Yearly need: 5,000. The part is the cross pin that joins a gripper's piston rod to its two fingers.

Take the rod's axis as the datum. The rod end is 6.8 mm in diameter with a 4.2 mm slot through the middle, and a 2.5 H7 hole crosses both cheeks, its mouths opened to 3.1 mm. In the slot a loose roller, 4 mm long with a 2.55 mm bore, turns on the pin. The two finger arms press on that roller 1 mm either side of the axis, with up to 60 N each. The load reverses 360 times a minute, twice in each of 180 cycles.

The pin goes in from one side, before the rod enters the housing, and must not work out afterwards. Around it there is a 17 mm bore, so the ends have room to stand out.

With 60 N at 1 mm from the axis and the cheeks bearing at about 2.75 mm, the pin bends under 60 x 1.75 = 105 N·mm. At 2.47 mm diameter that is 71 MPa, low for hardened 420 stainless. The diameter leaves 0.03 mm in the hole, so the pin pushes in by hand.

A press fit would strain the thin cheeks, so the pin is held by shape. One end has a head 3.3 mm in diameter, just wider than the 3.1 mm mouth of the hole. The other has a 1.9 mm groove for a standard E-ring, 6.9 mm from the head, which is 0.1 mm beyond the rod. The shank is 8.6 mm long, with a chamfered end to find the roller and the second cheek.

It is turned with head and groove in one go, hardened, and ground on the shank where the roller runs.

The part in CadQuery (millimetres):

```python
"""Centre pin, along Z. Z = 0 is the underside of the head; the rod's axis crosses at Z = 3.4."""

import cadquery as cq

EDGE = 0.3  # edge break and lead-in
SMALL_EDGE = 0.15
PIN_PLAY = 0.03
ROD_END_D = 6.8
PIN_HOLE = 2.5
PIN_HEAD_D = 3.3
PIN_HEAD_T = 1
PIN_L = 8.6
PIN_D = PIN_HOLE - PIN_PLAY
E_GROOVE_D = 1.9
E_GROOVE_W = 0.55
E_GROOVE_AT = ROD_END_D + 0.1


def band(inner_d, outer_d, at, width):
    """A ring round Z, to cut a groove."""
    return (
        cq.Workplane("XY", origin=(0, 0, at))
        .circle(outer_d / 2)
        .circle(inner_d / 2)
        .extrude(width)
    )


head = (
    cq.Workplane("XY")
    .circle(PIN_HEAD_D / 2)
    .extrude(-PIN_HEAD_T)
    .faces("<Z")
    .edges()
    .chamfer(SMALL_EDGE)
)

pin = (
    cq.Workplane("XY")
    .circle(PIN_D / 2)
    .extrude(PIN_L)
    .faces(">Z")
    .edges()
    .chamfer(EDGE)
    .union(head)
    .cut(band(E_GROOVE_D, PIN_HOLE, E_GROOVE_AT, E_GROOVE_W))
)

result = pin
```
